Please design the front plate of a small walking robot's body. The datum is the lean axis, on the plate's centre line.

- Lean servo: a 21 mm horn behind the plate, on a 2.5 mm spacer. It takes four 1.7 mm screws at (±7, ±3.5) and an M3 centre screw driven from the front. Stall torque is 0.32 N m.
- Hips: two 6 mm standoffs with M3 threads stand behind the plate at x = ±29.5, z = 0. They carry the 5 N robot.
- Neck bridge: two tabs, 12 x 2.5 mm, arrive from behind at x = ±10, z = 48.75.
- Arms: flat pieces glued behind, from x = 19 outward, between z = 27 and 52.5.
- Ranger: its 45 x 20 mm board stands 2.5 mm in front, with M1.6 screws at x = ±20.5, z = 7.7 and 24.7. On its back are a header 2.54 mm deep and a plug 10.2 mm wide, from z = 21.7 to 38.2. The wires then turn rearward.

Dry indoor use, 600 a year.

Everything here meets one of two flat, parallel faces, so I cut the plate by laser from 2.5 mm MDF. At 600 a year that needs no tool.

The horn's screws sit 7.8 mm from the axis, so a stall puts 0.32 / (4 × 0.0078) = 10 N on each. On a 1.7 mm screw in 2.5 mm of wood that is 2.4 MPa, which MDF bears. A 7 mm centre hole lets the M3 screw and its head through to the horn.

The ranger's header is deeper than the 2.5 mm gap behind its board. A window 12 mm wide, from z = 20 to 43.3, takes header and plug and leaves 5 mm above the plug for the wires to turn in. Above it, 4.1 mm of wood remains below the bridge slots. Those slots are 11.96 mm long, so the tabs grip while the glue sets.

The outline is widest, 78 mm, at the hips. That leaves about 6.5 mm of wood between each hip hole and the nearest edge. It narrows toward the top, where the corners are rounded to 2.5 mm.

CAD program (CadQuery, mm):

```python
"""Chest plate, drawn lying flat: origin on the lean axis, y is the brief's z, the rear face is on z = 0 and the front face on top."""

import cadquery as cq

T = 2.5  # MDF sheet
PLAY = 0.2  # of a sheet's thickness in its slot
SLOT = T + PLAY
GRIP = 0.04  # a glued tab is this much longer than its slot
M3_CLEAR = 3.2
SMALL_CLEAR = 2
HORN_CENTRE_HOLE = 7
HORN_HOLES = [(x, y) for x in (-7, 7) for y in (-3.5, 3.5)]
HIP_X = 29.5
CHEST_TOP, CHEST_TOP_X, CHEST_WIDE_X, CHEST_LOW, CHEST_LOW_X, CHEST_R = 52.5, 32.3, 39, -19.5, 27, 2.5
WINDOW_W, WINDOW_TOP, WINDOW_LOW = 12, 43.3, 20
BRIDGE_TOP = 50
BRIDGE_TAB = 12
BRIDGE_TAB_X = 10
RANGER_Z = 16.2
RANGER_HOLES = [(x, y) for x in (-20.5, 20.5) for y in (-8.5, 8.5)]


def both_sides(half):
    """A symmetric outline from its +x half, listed from below."""
    return [*half, *[(-x, y) for x, y in reversed(half)]]


chest = (
    cq.Workplane("XY")
    .polyline(both_sides([(CHEST_LOW_X, CHEST_LOW), (CHEST_WIDE_X, 0), (CHEST_TOP_X, CHEST_TOP)]))
    .close()
    .extrude(T)
    .edges("|Z")
    .edges(">Y")
    .fillet(CHEST_R)
    .faces(">Z")
    .workplane(origin=(0, 0, 0))
    .pushPoints([(0, 0)])
    .hole(HORN_CENTRE_HOLE)
    .pushPoints(HORN_HOLES)
    .hole(SMALL_CLEAR)
    .pushPoints([(-HIP_X, 0), (HIP_X, 0)])
    .hole(M3_CLEAR)
    .pushPoints([(x, BRIDGE_TOP - T / 2) for x in (-BRIDGE_TAB_X, BRIDGE_TAB_X)])
    .rect(BRIDGE_TAB - GRIP, SLOT)
    .cutThruAll()
    .pushPoints([(0, (WINDOW_TOP + WINDOW_LOW) / 2)])
    .rect(WINDOW_W, WINDOW_TOP - WINDOW_LOW)
    .cutThruAll()
    .pushPoints([(x, RANGER_Z + y) for x, y in RANGER_HOLES])
    .hole(SMALL_CLEAR)
)

result = chest
```
